- Closes the head of a hand sprayer and forms its jets: 8 to 13 L/min at 4 bar.
- Datum: the head's lower end, 43 mm outside. Its mouth has a plain bore of 37.2 mm, 2.65 deep, for an O-ring with 2 mm cord, then an M36 x 1.5 thread to 8.5 deep.
- The cavity behind is 33.5 mm wide at 10.5 deep and narrows to 21 at 24 deep. Water enters from its top.
- A soft bumper's lip, 39.4 mm inside and 1.5 thick, must be trapped against the head's end. Below the lip, the bumper surrounds the part with a bore of 43.2 mm.
- The sprayer parks on an upright prong, 12 mm thick with a narrow tip, which enters the middle of the face by 19.5 mm. The sprayer leans 5 degrees on it and may be turned any way.
- At 5 bar, water pushes the part outwards with 540 N.
- 3,000 a year; drinking water to 80 °C.

Twelve jets of 1 mm give 9.4 mm²; at 4 bar, 0.9 x 9.4 mm² x 28 m/s is 14 L/min before losses upstream. That alone is over 13, but at such a flow the three 6 mm bores before the face lose about 0.2 bar each, and the 1 m hose of 8 mm bore 0.3 bar. The 3.1 bar left gives about 12.5 L/min. Each jet narrows from 1.8 mm through the 3 mm plate. They stand on a 24 mm circle, which leaves the middle free for parking.

There a hollow tower rises into the head. Outside, it spreads the incoming water to the ring of jets; inside, it is the prong's socket, 21 mm deep and closed to the water. The bore of 13.5 to 13.1 mm leaves room for the 5 degree lean, and an 18.5 mm funnel guides the prong in.

The part is moulded in acetal. Its M36 thread and the O-ring's neck, an undercut in the mould, are cut afterwards. A 34 mm neck behind the thread squeezes the O-ring by 20%. The flange has a 39 mm step, 1.3 high, which meets the head and nips the bumper's lip by 0.2 mm. Two small holes take a pin spanner.

CAD program (CadQuery, mm):

```python
"""Spray face, drawn upside down: z = 0 is the head's lower end, and +z points down, out of the head."""

import cadquery as cq

M36_D, M36_PITCH = 36, 1.5
SEAL_NECK, SEAL_WIDTH = 34, 2.65
PARK_D = 13.5
PARK_DEPTH = 21
PARK_FUNNEL = 2.5
BUMPER_LIP = 1.3
JETS, JET_D, JET_CIRCLE, FACE_D, FACE_T, FACE_THREAD = 12, 1, 24, 43, 3.5, 8.5


def turned(*corners):
    """A solid round body through corners (diameter, z)."""
    points = [(0, corners[0][1]), *[(d / 2, z) for d, z in corners], (0, corners[-1][1])]
    return cq.Workplane("XZ").polyline(points).close().revolve(360, (0, 0, 0), (0, 1, 0))


def nipple(d, pitch, length, neck, width):
    """A male thread under z = 0, with its chamfer, and a relief that carries an O-ring."""
    lead = 0.65 * pitch
    return turned((neck, 0), (neck, -width), (d, -width), (d, lead - length), (d - 2 * lead, -length))


floor = FACE_T - PARK_DEPTH
face = turned((39, 0), (39, BUMPER_LIP), (FACE_D - 0.2, BUMPER_LIP), (FACE_D, FACE_T))
face = face.union(nipple(M36_D, M36_PITCH, FACE_THREAD, SEAL_NECK, SEAL_WIDTH))
face = face.cut(turned((30.4, -FACE_THREAD), (30, 0.5)).faces(">Z").edges().fillet(1))

# A hollow tower spreads the water to the jets, and is the socket for the parking prong
tower = turned((PARK_D + 7, 0.5), (PARK_D + 5, -0.5), (PARK_D + 4.4, floor - 2.3))
face = face.union(tower.faces("<Z").edges().fillet(3))
socket = turned((PARK_D + 2 * PARK_FUNNEL, FACE_T), (PARK_D, FACE_T - PARK_FUNNEL), (PARK_D - 0.4, floor))
face = face.cut(socket.faces("<Z").edges().fillet(1))

jet = turned((1.8, 0.5), (JET_D, FACE_T)).val()
face = face.cut(
    cq.Workplane("XY")
    .polarArray(JET_CIRCLE / 2, 180 / JETS, 360, JETS)
    .eachpoint(lambda loc: jet.moved(loc))
)

# for a pin spanner
pin = turned((3, 1.7), (3.1, FACE_T)).val()
face = face.cut(
    cq.Workplane("XY")
    .pushPoints([(0, 17), (0, -17)])
    .eachpoint(lambda loc: pin.moved(loc))
)

result = face
```
